In a robot joint's brake, a stainless star wheel is clamped between two washers and slips at 2 N m, so that a sudden catch doesn't break the gear. Design the washer. It must turn with a steel shaft of 23.95 mm diameter that has one flat, 11.3 mm from the axis, and it must slide along it. A spring presses the pack with 345 N. The star's flat face reaches from 24.2 to 33 mm diameter, with teeth outside that. The pack runs dry in a closed housing and slips only in emergencies. A year's production takes 360.

Two washers share the 2 N m, so each passes 1 N m from its face to the shaft's flat. Bronze on stainless steel can run dry without seizing, and a friction near 0.2 gives 2 × 0.2 × 345 N × 14.3 mm = 2 N m for the pack.

The washer is laser-cut from 1.5 mm phosphor bronze sheet and deburred, since a burr would score the star. Sheet is already flat and even, so the faces need no machining.

The outside is 33 mm, the whole of the star's flat face. Over that ring the pressure is 0.9 MPa. The bore is 24.2 mm, which lets the washer slide as it wears. Its flat lies 11.43 mm from the axis. The corners of the shaft's flat stand at 11.98 mm, so they can't turn past it even with the play taken up.

CAD program (OpenSCAD, mm):

```openscad
// Large friction washer.

$fn = 96;

LIGHT = 1.52;
BOND = 0.05;
STAR_FLAT = 0.7;
STAR_PLAY = 0.25;

hub_d = 24;
star_d = 33;
star_flat = hub_d / 2 - STAR_FLAT;

module bore() {
    r = (hub_d - BOND + STAR_PLAY) / 2;
    intersection() {
        circle(r);
        translate([star_flat + STAR_PLAY / 2 - 2 * r, -r])
            square(2 * r);
    }
}

module washer() {
    linear_extrude(LIGHT)
        difference() {
            circle(star_d / 2);
            bore();
        }
}

washer();
```
